We need the left wall of a dressing table's case: it holds up the top and carries one drawer runner. Datum: middle of its lower edge, x toward the drawer, y to the rear, z up.

The top and the floor are 146 mm apart and run from y = -198 to 198. The top sends down cam pins at y = ±136, with the cam's centre 34 mm along them, and 8 x 30 dowels at y = ±104, 11 mm of whose length has room in the top. The floor has like dowels at y = ±136, and screws that enter by 25 mm at y = ±104. The case back butts against the inner face, centred on y = 190.5, and takes cam pins with 11 mm threads at z = 41 and 105. The runner is held by 3.5 x 12 screws at y = -113, -17 and 79, z = 26.

Load: 125 N from the top, plus half a 50 N drawer. The outer face is on show. 5,000 a year.

The loads are small, so the fittings choose the board. A standard cam needs a bore 12 mm deep; 15 mm MDF leaves 3 mm behind it, and the outer face stays whole. Everything in the face is therefore bored from the drawer's side: two cam bores at z = 112, two pin pilots for the back and three runner pilots 11 mm deep.

The panel is 396 mm long and 146 mm high, to fill the space between floor and top. In its upper edge, 8 mm bores lead the pins to the cams. The dowel holes are 21 mm deep and take the shear, while the cams only pull the joint shut. Below, 2.8 mm pilots go 27 mm deep for the screws.

The board is sawn, with its two upright outer edges eased by 0.5 mm, then painted and bored. The face goes on a router and the edges in a jig.

The model, in CadQuery:

```python
"""Left side."""

import cadquery as cq

DEPTH = 396
BOARD = 15
OPENING_H = 146
BACK_Y = (DEPTH - BOARD) / 2
CAM_Y = 136
SYSTEM = 32  # pitch of the 32 mm cabinet system
INNER_Y = CAM_Y - SYSTEM  # the upper dowels and the lower screws; the lower dowels lie under the cams
BACK_FIXING_Z = (OPENING_H / 2 - SYSTEM, OPENING_H / 2 + SYSTEM)
EASE = 0.5  # broken edges
CAM_SETBACK = 34
CAM_BORE, PIN_BORE, PIN_PILOT = (15, 12), (8, CAM_SETBACK), (5, 11.5)
DOWEL_IN_EDGE = (8.1, 21)
PANEL_PILOT = (2.8, 27)
TRACK_PILOT = (2.5, 11)
FRONT_H = 142
BOX_RISE = 12
FRONT_Z = FRONT_H / 2 - BOX_RISE
SHUT_Y = BOARD - DEPTH / 2
RUN_HIGH = 1  # a drawer runs this far above the middle of its opening, and sinks as it shuts
RUNNER_Z = OPENING_H / 2 - FRONT_Z + RUN_HIGH
RUNNER_L = 300
STEEL = 1
ROLLER_D = 18
REAR_ROLLER = (RUNNER_L - STEEL - ROLLER_D / 2, 11)
TRACK_SCREW_Y, STAGGER = (54, 150, 246), SYSTEM / 2  # left and right tracks use different holes of the 32 mm row, so their screws pass in the divider


def pair(size):
    return -size, size


def track_screws(hand):
    """Where a case track's screws lie along it."""
    return [y + hand * STAGGER for y in TRACK_SCREW_Y]


hand = 1

side = (
    cq.Workplane("XY")
    .box(BOARD, DEPTH, OPENING_H, centered=(True, True, False))
    .edges("|Z and <X")
    .chamfer(EASE)
)

# cam bores
side = (
    side.faces(">X").workplane(origin=(0, 0, 0))
    .pushPoints([(y, OPENING_H - CAM_SETBACK) for y in pair(CAM_Y)])
    .hole(*CAM_BORE)
)

# cam pin bores
side = (
    side.faces(">Z").workplane(origin=(0, 0, 0))
    .pushPoints([(0, y) for y in pair(CAM_Y)])
    .hole(*PIN_BORE)
)

# dowel holes
side = (
    side.faces(">Z").workplane(origin=(0, 0, 0))
    .pushPoints([(0, y) for y in pair(INNER_Y)])
    .hole(*DOWEL_IN_EDGE)
)
side = (
    side.faces("<Z").workplane(origin=(0, 0, 0))
    .pushPoints([(0, y) for y in pair(CAM_Y)])
    .hole(*DOWEL_IN_EDGE)
)

# screw pilots
side = (
    side.faces("<Z").workplane(origin=(0, 0, 0))
    .pushPoints([(0, y) for y in pair(INNER_Y)])
    .hole(*PANEL_PILOT)
)

# cam pin pilots
side = (
    side.faces(">X").workplane(origin=(0, 0, 0))
    .pushPoints([(BACK_Y, z) for z in BACK_FIXING_Z])
    .hole(*PIN_PILOT)
)

# runner pilots
side = (
    side.faces(">X").workplane(origin=(0, 0, 0))
    .pushPoints([(SHUT_Y + y, RUNNER_Z + REAR_ROLLER[1]) for y in track_screws(hand)])
    .hole(*TRACK_PILOT)
)

result = side
```
